- Holds stator and rear bearing of a joint motor, and carries its brake and driver board.
- Datum: the face of the flange that it is bolted to; distances run away from it.
- Flange: holds the front bearing; recess 88.03 diameter, 2 deep; four M4 threads on a 79 circle, at 45 degrees to the board's direction.
- Stator: 70 diameter, from 9 to 27, glued in; windings reach to 32 at 66 diameter.
- Rear bearing: 24 diameter, 5 wide, starting at 36. It must float, pushed by a wave washer 1 high.
- Brake: flange face at 44, three M3 on a 48 circle, one of them straight opposite the board, 1 N m.
- Driver board: four standoffs with M3 studs 4.5 long, on a plane 41.5 from the axis, at ±11 across and at 16 and 38.
- The phase leads leave toward the board at 32.
- The motor heats up in use. 160 a year.

Stator and bearing must share one axis to keep the magnets' air gap even, so this is a turned piece with both seats cut in one chucking. The front end of the outside is cut in it too, as it centres the housing on the flange, and so on the front bearing. 6061 carries the stator's heat outward.

The outside is 88, to enter the flange's recess. The stator's bore is 70.05 and ends in a shoulder at 27. That leaves a 9 mm wall, with the four through-holes in its middle.

The end wall is 8 thick. It holds a 24.03 seat, 6 deep: bearing and washer, with the outer ring free to slide. A 2 mm lip with a 20 bore backs the washer. The brake's three M3 threads go through the same wall.

A milled flat, 29 wide, carries the board. The M3 holes are 6 deep, and off the middle line they still leave 1.7 mm over the stator. A 6 mm hole behind the stator lets the leads out.

The model, in FreeCAD:

```python
"""Motor housing. The flange's face, the brief's datum, lies at z = 86; distances run from there along +Z, and the board lies toward +X."""

import math
import FreeCAD as App
import Part
from FreeCAD import Vector

FLANGE_TOP = 86
ROTOR_BEARING = (15, 24, 5)
MOTOR_D, MOTOR_TOP, MOTOR_PCD, MOTOR_FLAT, MOTOR_LEAD_Z = 88, 130, 79, 41.5, 118
STATOR_Z = 95
STATOR_D = 70
STATOR_L = 18
ROTOR_BEARING_ZS = (FLANGE_TOP - ROTOR_BEARING[2], 122)
BRAKE_PCD = 48
BRAKE_CLOCK = 60
PRELOAD_T = 1
DRIVER_HOLES = [(x, y) for x in (-11, 11) for y in (-26, -4)]
DRIVER_Z = 128
PX = Vector(1, 0, 0)
PZ = Vector(0, 0, 1)
CLEAR = {3: 3.4, 4: 4.5, 5: 5.5, 6: 6.6, 8: 9, 10: 11}  # clearance holes


def sin(degrees):
    return math.sin(math.radians(degrees))


def cos(degrees):
    return math.cos(math.radians(degrees))


def polar(pcd, angles, z):
    return [(pcd / 2 * cos(a), pcd / 2 * sin(a), z) for a in angles]


def ring(pcd, count, z, start=0):
    return polar(pcd, [start + 360 * k / count for k in range(count)], z)


def holes(points, way, d, depth):
    """Holes into the face that looks along way."""
    return [Part.makeCylinder(d / 2, depth, Vector(*p), way * -1) for p in points]


def block(xs, ys, zs):
    return Part.makeBox(xs[1] - xs[0], ys[1] - ys[0], zs[1] - zs[0], Vector(xs[0], ys[0], zs[0]))


def chamfered(profile):
    """The corners of a turned profile of (diameter, z) or (diameter, z, chamfer), as points on the XZ plane."""
    points, out = [Vector(p[0] / 2, 0, p[1]) for p in profile], []
    for k, (p, given) in enumerate(zip(points, profile)):
        if len(given) > 2:
            for n in (k - 1, k + 1):
                along = points[n % len(points)] - p
                along.normalize()
                out.append(p + along * given[2])
        else:
            out.append(p)
    return out


def turned(profile):
    corners = chamfered(profile)
    face = Part.Face(Part.makePolygon(corners + corners[:1]))
    return face.revolve(Vector(0, 0, 0), PZ, 360)


REAR_SEAT, PRELOAD_Z = ROTOR_BEARING[1] + 0.03, ROTOR_BEARING_ZS[1] + ROTOR_BEARING[2]  # the rear bearing floats, and a wave washer preloads it
MOTOR_HOUSING = [(STATOR_D + 0.05, FLANGE_TOP, 0.8), (MOTOR_D, FLANGE_TOP, 0.6), (MOTOR_D, MOTOR_TOP, 1), (20, MOTOR_TOP), (20, PRELOAD_Z + PRELOAD_T),
                 (REAR_SEAT, PRELOAD_Z + PRELOAD_T), (REAR_SEAT, ROTOR_BEARING_ZS[1], 0.4), (68, ROTOR_BEARING_ZS[1]), (68, STATOR_Z + STATOR_L), (STATOR_D + 0.05, STATOR_Z + STATOR_L)]
MOTOR_FLAT_Z = FLANGE_TOP + 8
DRIVER_POSTS = [(MOTOR_FLAT, x, DRIVER_Z + y) for x, y in DRIVER_HOLES]


def make_motor_housing():
    housing = turned(MOTOR_HOUSING)
    cuts = [block((MOTOR_FLAT, MOTOR_D), (-20, 20), (MOTOR_FLAT_Z, MOTOR_TOP))]
    cuts += holes(ring(MOTOR_PCD, 4, MOTOR_TOP, 45), PZ, CLEAR[4], MOTOR_TOP - FLANGE_TOP)
    cuts += holes(ring(BRAKE_PCD, 3, MOTOR_TOP, BRAKE_CLOCK), PZ, 3, MOTOR_TOP - ROTOR_BEARING_ZS[1])
    cuts += holes(DRIVER_POSTS, PX, 3, 6)
    cuts += holes([(MOTOR_FLAT, 0, MOTOR_LEAD_Z)], PX, 6, 10)
    for tool in cuts:
        housing = housing.cut(tool)
    return housing.removeSplitter()


result = make_motor_housing()
Part.show(result)
```
